- The outer length of a folding drone arm, between the fold and the motor mount.
- Datum: its inner end.
- The fold's socket, bored 35.1 mm, covers the first 44 mm. M4 screws enter from both sides at 36 mm.
- The motor mount, also bored 35.1 mm, takes it from 356 mm to its end at 404 mm and clamps the first 30 mm of that. M4 screws enter from both sides at 396 mm and keep the rotor upright.
- All these screws are horizontal.
- The rotor's axis is at 434 mm: 140 N of thrust upward, 5.4 N m of torque about the vertical.
- Power leads inside lie in a loose turn 26 mm across. Hose ties grip the outside.
- Fertiliser, washing, knocks in hire work.
- 1,200 a year.

Thrust bends the tube most where it leaves the fold's socket: 140 N x 0.39 m = 55 N m. A round tube 35 mm outside with a 2 mm wall has a section modulus of 1,620 mm³, so that is 34 MPa. A 1 mm wall would see 62 MPa and give the clamp little to grip. The 31 mm bore still clears the turn of leads.

Phenolic laminate insulates those leads, doesn't corrode and is about half the weight of aluminium. It is softer, so the arm's stiffness has to be measured.

The tube is sawn to 404 mm and drilled in a jig, so both cross holes lie in one plane; that sets the rotor upright. They are 4.1 mm, close on M4 screws. Being horizontal, they sit at the tube's sides, where bending from thrust is least.

CAD program (CadQuery, mm):

```python
"""Corner outer tube."""

import cadquery as cq

ROTOR_R = 800
CORNER_FOLD_R = 352
TUBE_D, TUBE_WALL = 35, 2
PEG_HOLE = 4.1
OUTER_SEAT = 14
OUTER_SCREW = 50
TUBE_END = -30
MOUNT_PEG_X = -38

fold = CORNER_FOLD_R
start = fold + OUTER_SEAT
length = ROTOR_R + TUBE_END - start
holes = [(x - start, 0) for x in (fold + OUTER_SCREW, ROTOR_R + MOUNT_PEG_X)]

tube = (
    cq.Workplane("YZ")
    .circle(TUBE_D / 2)
    .circle(TUBE_D / 2 - TUBE_WALL)
    .extrude(length)
)
pegs = (
    cq.Workplane("XZ")
    .pushPoints(holes)
    .circle(PEG_HOLE / 2)
    .extrude(TUBE_D, both=True)
)

result = tube.cut(pegs)
```
